Covering the top of a toy tank, from the hit sensor's cap forward over the gun barrel, this part gives the tank its profile and is among the first to hit the floor when the 280 g toy falls 1 m onto its back. In x forward and y left from the wheels' centre, z from the floor, rings 1.2 mm high for 4.2 mm feet lie at z = 60.4 at (-4, 0) and (-20.5, ±8.6), each with a hole for a 2 × 6 mm tapping screw from below. The cap's edge runs through (-33.2, ±19), (-32.2, ±13.4), (-28, ±6.9) and (-19.7, ±4.3) at z = 59, and draws back by 0.7° above that. Under the canopy's sides stand two ribs of the rear housing on each side, at x = -34.4 to -27.9 and -23.8 to -17.7; their tops fall outward from z = 64.4 at y = ±13.5 to z = 60.4 at y = ±25.8. The barrel's roof lies at z = 57.3 and is 16 mm wide; its cheeks fall to z = 47.9 at y = ±17.3. From x = -15 to 9 a spine over that roof, 21.8 mm wide at the rear and 16.5 mm at the front, rises to z = 60.4 and carries the first ring. Toward the front a sight tube comes up from x = 20 onward, 8.8 mm wide where it leaves that roof and narrower up to its top at z = 62.3. Nothing may rise above z = 75. 100,000 are made a year.

Polycarbonate suits a part that lands on the floor, above all because its lower edge has small, exposed teeth. It is injection-moulded with a 1.5 mm wall.

The crown runs at about z = 68.7 over the rear and falls toward the muzzle. The front edge sweeps forward to a point on each side of the sight tube. Where an edge would run into the ribs, the barrel or the sight tube it is cut back to a gap of 0.15 mm. The swept front edge stands further off: about 0.9 mm from the barrel's cheeks at x = 24, and about 1 mm from the sight tube at its points. The slanted joint with the cap is wider than 0.15 mm too, since both its edges have 0.7° of draft: from 0.26 mm just above the ribs it opens to almost 0.4 mm at the crown.

Each side has three teeth, 4.6 mm wide at the root and 2.5 mm long, hanging from a raised ledge, and a three-stepped clip behind them. The side walls lean in by 4°, so they leave the mould freely. The parting follows the toothed edge.

Three 4.2 mm bosses stand in the rings. Their 1.6 mm holes are 5.4 mm deep and take the screws from below, so no screw shows.

The part in CadQuery (millimetres):

```python
"""Canopy."""

import math
import cadquery as cq

DRAFT, SLIGHT = 1, 0.7              # degrees of draft on walls, and on ribs, bosses and in bores
GAP = 0.15                          # between neighbouring shells
PILOT = 1.6
PILOT_DEPTH = 5.6
BOSS = 4.4
DECK_Z = 45
TOWER_Z = 60.4
TOWER_FRONT = -15
RIB = [(30, 26), (29.2, 45.5), (25.8, 60.4), (13, 64.6)]   # y, z: foot, knee, shoulder and top of a rib
RIBS = [(-47.4, 3.8), (-45.2, 1.6), (-38.2, 0.8), (-36.4, 2.2), (-34.4, 0.3), (-27.9, 0), (-26, 1.8), (-23.8, 0), (-17.7, 0), (TOWER_FRONT, 2.2)]   # x, set back from the full rib
HEXAGON = [(8.7, 31), (17.9, 47.3), (8, 57.3)]      # y, z of the corners
BARREL_FRONT = 43.5
SIGHT_TUBE = (20, 32.5, 5.3, 2.2, 62.3)             # from x, to x, half width below and above, top
SPINE = [(TOWER_FRONT, 11.4), (9, 8.4)]             # x, half width
CANOPY = [(-36, 17.4, 64.8, 3, 1.7, 68.6), (-27, 17, 65, 3, 1.7, 68.7), (-17, 16, 64.8, 2.9, 1.8, 68.5), (-7, 14.2, 63.5, 2.6, 2.2, 67.8), (4, 13.2, 61.4, 2.6, 2.4, 66.2),
          (11, 14, 58.6, 3.2, 3.2, 64.7), (17, 15.4, 55.5, 4.2, 4.5, 63.1), (24, 15.7, 53.2, 5, 5, 61.1), (32, 14.8, 51.8, 5, 4.8, 58.6)]
CANOPY_WALL = 1.5
CANOPY_EDGE = [(-40, 61.7), (-9.5, 61.3), (7.5, 59.3), (11.8, 57.2), (16.8, 52), (40, 52)]   # x, z
CANOPY_TEETH, CANOPY_TOOTH = (-6.6, -1, 4.5), (4.6, 2.3, 2.5)   # x of each; root, tip, height
CANOPY_NOSE = [(16.4, 17), (22.2, 12), (30.2, 5), (21.6, 1.7)]  # x, y of the swept front edge
CANOPY_SEAM = [(-33.2, 19), (-32.2, 13.4), (-28, 6.9), (-19.7, 4.3)]   # x, y where it meets the cap
CANOPY_CLIP, CLIP_STEPS = (-24.4, -17.6), [(16.7, 65.1), (16, 65.9), (15.2, 66.7)]   # from x, to x; y and top of each step
CANOPY_LEDGE = [(-10.4, 14.7, 64.9), (-1, 13.6, 64), (8, 13.7, 62.2)]   # x, y, top of the strip over the teeth
CANOPY_SCREWS = [(-4, 0), (-20.5, -8.6), (-20.5, 8.6)]

FLAT = cq.Plane.named("XY")
ACROSS = cq.Plane.named("XZ")       # outlines in (x, z), drawn toward the tank's right
ALONG = cq.Plane.named("YZ")        # outlines in (y, z), drawn forward


def slope(degrees):
    return math.tan(math.radians(degrees))


def both_sides(half):
    """A symmetric outline from its half; the first number of each corner changes sign."""
    return [*half, *[(-a, b) for a, b in reversed(half)]]


def both_flanks(half):
    """The same for an outline in plan, where the second number changes sign."""
    return [*half, *[(a, -b) for a, b in reversed(half)]]


def rectangle(x0, x1, y0, y1):
    return [(x0, y0), (x1, y0), (x1, y1), (x0, y1)]


def inset(corners, by):
    """The outline with every side moved inward."""
    points = [cq.Vector(*c) for c in corners]
    way = math.copysign(1, sum(a.cross(b).z for a, b in zip(points, points[1:] + points[:1])))
    normals = [cq.Vector(0, 0, way).cross(b - a).normalized() for a, b in zip(points, points[1:] + points[:1])]
    moved = [p + (m + n) * (by / (1 + m.dot(n))) for p, m, n in zip(points, normals[-1:] + normals[:-1], normals)]
    return [(p.x, p.y) for p in moved]


def offset(plane, distance):
    """The plane moved along its normal."""
    return cq.Plane(plane.toWorldCoords((0, 0, distance)), plane.xDir, plane.zDir)


def outline(corners, plane, radius=0):
    """A closed wire on a plane. radius: one for all corners, or one for each."""
    points = [plane.toWorldCoords(c) for c in corners]
    radii = radius if isinstance(radius, (list, tuple)) else [radius] * len(points)
    bends = []
    for before, p, after, r in zip(points[-1:] + points[:-1], points, points[1:] + points[:1], radii):
        a, b = (before - p).normalized(), (after - p).normalized()
        half = a.getAngle(b) / 2
        bends.append((p + a * (r / math.tan(half)), p + (a + b).normalized() * (r / math.sin(half) - r), p + b * (r / math.tan(half))) if r else (p,))
    edges = []
    for bend, following in zip(bends, bends[1:] + bends[:1]):
        if len(bend) > 1:
            edges.append(cq.Edge.makeThreePointArc(*bend))
        edges.append(cq.Edge.makeLine(bend[-1], following[0]))
    return cq.Wire.assembleEdges(edges)


def prism(corners, start, end, draft=DRAFT, radius=0, plane=FLAT):
    """An outline drawn from start to end along the plane's normal; it narrows on the way by the draft."""
    lean = abs(end - start) * slope(draft)
    far = [r and max(r - lean, 0.2) for r in radius] if isinstance(radius, (list, tuple)) else radius and max(radius - lean, 0.2)
    return cq.Solid.makeLoft([outline(corners, offset(plane, start), radius), outline(inset(corners, lean), offset(plane, end), far)], True)


def leaning(x, z, degrees):
    """A plane across the tank through (x, z) that faces forward and leans back by so many degrees."""
    return cq.Plane((x, 0, z), (0, 1, 0), (1, 0, slope(degrees)))


def ribs_skin(wall=0):
    """The three ribs on each side of the rear housing."""
    sections = []
    for k, (x, back) in enumerate(RIBS):
        corners = [(y, max(z, RIB[0][1])) for y, z in inset(both_sides(RIB), back + wall)]
        corners[0], corners[-1] = (corners[0][0], RIB[0][1] - wall), (corners[-1][0], RIB[0][1] - wall)
        end = (k == 0) - (k == len(RIBS) - 1)
        x += end * wall + (end == 0) * wall * 0.4 * ((k == 1) - (k == len(RIBS) - 2))
        plane = cq.Plane((x - end * 45 * slope(DRAFT), 0, 0), (0, 1, 0), (1, 0, -end * slope(DRAFT)))
        sections.append(outline(corners, plane, [0, 0, 4.5 - wall, 0, 0, 4.5 - wall, 0, 0]))
    return cq.Solid.makeLoft(sections, True)


def sight(size, grown=0):
    x0, x1, below, above, top = size
    section = inset(both_sides([(below, HEXAGON[2][1] - 2), (above, top)]), -grown)
    body = prism(section, x0 - 1, x1 + 1, 0, [0, 1.6 + grown, 1.6 + grown, 0], ALONG)
    behind = cq.Workplane(leaning(x1 + grown, top, DRAFT)).rect(100, 100).extrude(-100)
    ahead = cq.Workplane(leaning(x0 - grown, top, -DRAFT)).rect(100, 100).extrude(100)
    return cq.Workplane(obj=body).intersect(behind).intersect(ahead)


def barrel_skin(wall=0):
    """The barrel's roof ahead of its spine; it stands on the deck."""
    (_, _), (y1, z1), (y2, z2) = HEXAGON
    section = inset(both_sides([(y1 - 0.5, DECK_Z - wall * 2), (y1 - 0.6, z1 + 0.6), (y2, z2)]), wall)
    return prism(section, SPINE[1][0] + 1, BARREL_FRONT + 2, 0, [0, 3 - wall, 2.5 - wall, 2.5 - wall, 3 - wall, 0], ALONG)


def canopy_section(row, wall):
    x, half, skirt, bevel, rise, crown = row
    foot, lean = 48 - wall, slope(4)
    y, z = half - (skirt - 50) * lean - bevel, skirt + rise
    corners = [(half + (50 - foot) * lean, foot), (y + bevel, skirt), (y, z), (y * 0.58, z + (crown - 0.3 - z) * 0.72), (1.9, crown - 0.3)]
    if wall:
        corners, radii = inset(both_sides(corners), wall), [0, 2 - wall, 3.5 - wall, 8, 0]
    else:
        corners, radii = both_sides([*corners, (1.5, crown)]), [0, 2, 3.5, 9, 0, 0]   # with the raised stripe
    return outline(corners, offset(ALONG, x), radii + radii[::-1])


def canopy_skin(wall=0):
    return cq.Solid.makeLoft([canopy_section(row, wall) for row in CANOPY])


def canopy_edge():
    """All that lies under the canopy's toothed lower edge."""
    root, tip, high = CANOPY_TOOTH
    (x0, z0), (x1, z1) = CANOPY_EDGE[1:3]
    teeth = [(x + dx, z0 + (z1 - z0) * (x + dx - x0) / (x1 - x0) - dz) for x in CANOPY_TEETH for dx, dz in ((-root / 2, 0), (-tip / 2, high), (tip / 2, high), (root / 2, 0))]
    return prism([(-40, 40), CANOPY_EDGE[0], *teeth, *CANOPY_EDGE[3:], (40, 40)], -40, 40, 0, plane=ACROSS)


def under_canopy():
    """What the canopy's lower edge follows."""
    return [canopy_edge(), ribs_skin(-GAP), barrel_skin(-GAP), sight(SIGHT_TUBE, GAP)]


def canopy_notches():
    """The openings for the cap and at the nose; they widen upward."""
    cap = prism(inset(both_flanks([(-55, 19), *CANOPY_SEAM]), -GAP), 59, 72, -SLIGHT)
    nose = prism(both_flanks([(40, 17), *CANOPY_NOSE]), 48, 70, -SLIGHT)
    return [cap, nose]


def canopy_ledge():
    """The raised strip from which the three teeth hang."""
    sections = [outline([(y - 3.4, 56), (y + 0.4, 56), (y, top - 1.1), (y - 1.1, top), (y - 3.4, top)], cq.Plane((x + lean * top, 0, 0), (0, 1, 0), (1, 0, lean)))
                for (x, y, top), lean in zip(CANOPY_LEDGE, (-slope(3), 0, slope(3)))]
    return cq.Solid.makeLoft(sections)


def make_canopy():
    canopy = cq.Workplane(obj=canopy_skin())
    for y, top in CLIP_STEPS:       # the ribbed clip over each front rib
        step = prism(rectangle(*CANOPY_CLIP, y - 3, y), top - 4, top, 4, 0.4)
        canopy = canopy.union(step).union(step.mirror("XZ"))
    ledge = canopy_ledge()
    canopy = canopy.union(ledge).union(ledge.mirror("XZ"))
    canopy = canopy.cut(canopy_skin(CANOPY_WALL))
    for shape in under_canopy() + canopy_notches():
        canopy = canopy.cut(shape)

    # screw bosses, wider toward the roof
    inside = canopy_skin(CANOPY_WALL / 2)
    length, r = 70 - TOWER_Z, (BOSS - 0.2) / 2
    for x, y in CANOPY_SCREWS:
        boss = cq.Solid.makeCone(r, r + length * slope(SLIGHT), length, cq.Vector(x, y, TOWER_Z))
        canopy = canopy.union(cq.Workplane(obj=boss).intersect(inside))
    pilots = cq.Workplane("XY", origin=(0, 0, TOWER_Z)).pushPoints(CANOPY_SCREWS).circle(PILOT / 2).extrude(PILOT_DEPTH - 0.2)
    return canopy.cut(pilots)


result = make_canopy()
```
